Please close the open broad side of our transformer case. Measure y from the bezel's face and z from the floor: the opening's frame runs from y 30 to 660 and z 0 to 432. M4 nuts wait behind 5.4 mm holes in that frame, whose outer 0.6 mm is free. They sit at z 8.5 and 423.5 for y 38.5, 200, 361.5, 523 and 648.5; at y 38.5, z 175 and 257; at y 460, z 79, 216 and 353; and at y 648.5, z 110 and 270.

The case is 128.8 mm wide without this piece and must slide into a 133.35 mm rack space. Inside, at y 240, z 216, a bolt's end stops 7.8 mm short of the frame's plane. If it touched steel here it would close a shorted turn, so a 240 mm insulating disc is stuck on around that point. 230 V wiring lies behind the opening, so the piece must be earthed through its screws; the nuts' threads are bare and earthed. Service staff take the piece off by hand. Yearly need: 2000.

The frame is flat on all sides, so a flat sheet closes it: 630 × 432 mm of DC01, punched and powder coated, with no folds and no tool to pay for at 2000 a year. At 1.2 mm it brings the case to 130 mm, which leaves 3.35 mm in the rack space. Being flat, it also takes nothing from the 7.8 mm in front of the bolt and gives the insulating disc a plain face to stick to.

All 17 holes are countersunk to 7.5 mm, so that no head uses up rack space. An M4 head of that size is 1.75 mm deep, more than the sheet. I therefore open the holes to 5.9 mm. A 0.4 mm land remains under each cone, and the head's last 0.55 mm sinks into the free 0.6 mm of the nut's hole. All 17 cones are plugged while the sheet is powder coated, and the screws are zinc-plated and left unpainted under their heads, so that they earth the sheet; coated all over, it could become live.

The edges are broken by 0.2 mm, because people lift this large sheet by its rim.

CAD program (FreeCAD, mm):

```python
"""Cover."""

import FreeCAD as App
import Part
from FreeCAD import Vector

RIGHT = Vector(1, 0, 0)
WIDTH = 130
DEPTH = 660
HEIGHT = 432
HALF = WIDTH / 2
MID = HEIGHT / 2
BEZEL_DEPTH = 30
COVER_T = 1.2
EDGE_BREAK = 0.2  # brushed off the sheet's edges, for the hands that lift it
SCREW_EDGE = 8.5  # from the outside of the folds in the case's frame to the screws, so that the nuts clear the bends
SUNK_HEAD = 7.5  # head diameter of the countersunk screws
COVER_SUNK_HOLE = 5.9
BULKHEAD_SCREW_Y = 460
REAR_INSET = 3
REAR_Y = DEPTH - REAR_INSET
FRONT_SCREW_Y = BEZEL_DEPTH + SCREW_EDGE
REAR_SCREW_Y = REAR_Y - SCREW_EDGE
LIP_SCREW_PITCH = 161.5
LIP_SCREW_Y = [FRONT_SCREW_Y + k * LIP_SCREW_PITCH for k in range(4)] + [REAR_SCREW_Y]
LIP_SCREWS = [(y, z) for z in (SCREW_EDGE, HEIGHT - SCREW_EDGE) for y in LIP_SCREW_Y]
FRONT_SCREWS = [(FRONT_SCREW_Y, MID + dz) for dz in (-41, 41)]
BULKHEAD_SCREWS = [(BULKHEAD_SCREW_Y, MID + dz) for dz in (-137, 0, 137)]
REAR_SCREWS = [(REAR_SCREW_Y, z) for z in (110, 270)]
COVER_SCREWS = LIP_SCREWS + FRONT_SCREWS + BULKHEAD_SCREWS + REAR_SCREWS


cover = Part.makeBox(COVER_T, DEPTH - BEZEL_DEPTH, HEIGHT, Vector(-HALF, BEZEL_DEPTH, 0))
cover = cover.makeChamfer(EDGE_BREAK, cover.Edges)

# the cones are masked from the powder, and the screws' heads are bare underneath: they earth the sheet
holes = []
for y, z in COVER_SCREWS:
    point = Vector(-HALF, y, z)
    holes.append(Part.makeCylinder(COVER_SUNK_HOLE / 2, 2 * COVER_T, point, RIGHT))
    # a 90 degree countersink is as deep as its radius
    holes.append(Part.makeCone(SUNK_HEAD / 2, 0, SUNK_HEAD / 2, point, RIGHT))
cover = cover.cut(holes)

result = cover
Part.show(result)
```
